This cam tells a control board that a crank is home. It sits on the end of a 20 mm shaft that sticks 3.5 mm out of a gearhead's hollow shaft, 30 mm outside. The same part must keep the shaft from sliding out, against about 55 N. The shaft's end has an M8 thread and a 3 mm dowel, 7 mm off the axis in line with the crank arm and 3 mm proud.

From the hollow shaft's end face outward, a mounting plate reaches to 6 mm, with its window's edge 17 mm from the axis. The switch's lever runs from 9.15 to 13.15 mm. Its pivot is at (29, 17) from the axis, it is 26 mm long, and it points down, leaning 15 degrees toward the shaft. The switch's body starts at x = 32. It opens after 8.5 ± 2.5 degrees of lever travel, and 18 is the limit. It should open near a crank angle of 17 degrees above x, and must be open at 12. 60 a year.

One piece does both jobs: an end cap for the shaft with a cam on it. The load is light, so it is 6061, milled with hub, recess and cam from one side so that they stay true to each other.

The hub is 27 mm across and 8 mm long. It bears on the hollow shaft's rim, passes through the window with 3.5 mm to spare and puts the cam 2 mm outside the plate. A 20.1 mm recess, 4 mm deep, centres it on the shaft's end. The 5.5 mm cam covers the lever's full width.

The nose has a 3 mm radius and sweeps 29 mm, which leaves 3 mm to the switch's body. It leads the dowel by 2 degrees. At a crank angle of 17 degrees it has then pressed the lever by 8.4 degrees, and at 12 by 13 degrees: past the latest opening point and short of the limit.

The M8 screw is countersunk into the outer face. The dowel's hole fixes the timing, so nobody has to set it.

The model, in CadQuery:

```python
"""Home cam. Doweled to the shaft, which it also keeps in the gearhead.

z = 0 is the cam's outer face, 13.5 mm out from the hollow shaft's end face, and z points toward the gearhead.
"""

from math import acos, cos, degrees, radians, sin
import cadquery as cq

CLEAR = {3: 3.4, 4: 4.5, 5: 5.5, 6: 6.6, 8: 9.0}
SUNK_HEAD = {3: 5.6, 4: 8.96, 5: 11.2, 6: 13.44, 8: 17.92}
HOME_CAM_R, HOME_CAM_T, HOME_HUB_D, HOME_HUB_L, HOME_RECESS, HOME_RECESS_D = 14, 5.5, 27, 8, 4, 20.1
NOSE_AT, NOSE_R, NOSE_LEAD = 26, 3, 2  # the nose leads the arm by 2 degrees
DOWEL_AT = 7
DOWEL_HOLE = 3.1
DOWEL_HOLE_L = 3
LEAD_IN = 0.5


def polar(r, angle):
    return r * cos(radians(angle)), r * sin(radians(angle))


flank = degrees(acos((HOME_CAM_R - NOSE_R) / NOSE_AT))
(bx, by), (nx, ny) = polar(HOME_CAM_R, flank), polar(NOSE_R, flank)
cam = (
    cq.Workplane("XY")
    .moveTo(bx, by)
    .threePointArc((-HOME_CAM_R, 0), (bx, -by))
    .lineTo(NOSE_AT + nx, -ny)
    .threePointArc((NOSE_AT + NOSE_R, 0), (NOSE_AT + nx, ny))
    .close()
    .extrude(HOME_CAM_T)
    .faces(">Z")
    .workplane(origin=(0, 0, 0))
    .circle(HOME_HUB_D / 2)
    .extrude(HOME_HUB_L)
    .faces(">Z")
    .workplane(origin=(0, 0, 0))
    .hole(HOME_RECESS_D, HOME_RECESS)
    .faces(">Z")
    .edges(cq.selectors.RadiusNthSelector(0))
    .chamfer(LEAD_IN)
    .faces(">Z")
    .workplane(offset=-HOME_RECESS, origin=(0, 0, 0))
    .moveTo(*polar(DOWEL_AT, -NOSE_LEAD))
    .hole(DOWEL_HOLE, DOWEL_HOLE_L)
    .faces("<Z")
    .workplane(origin=(0, 0, 0))
    .cskHole(CLEAR[8], SUNK_HEAD[8], 90)
)

result = cam
```
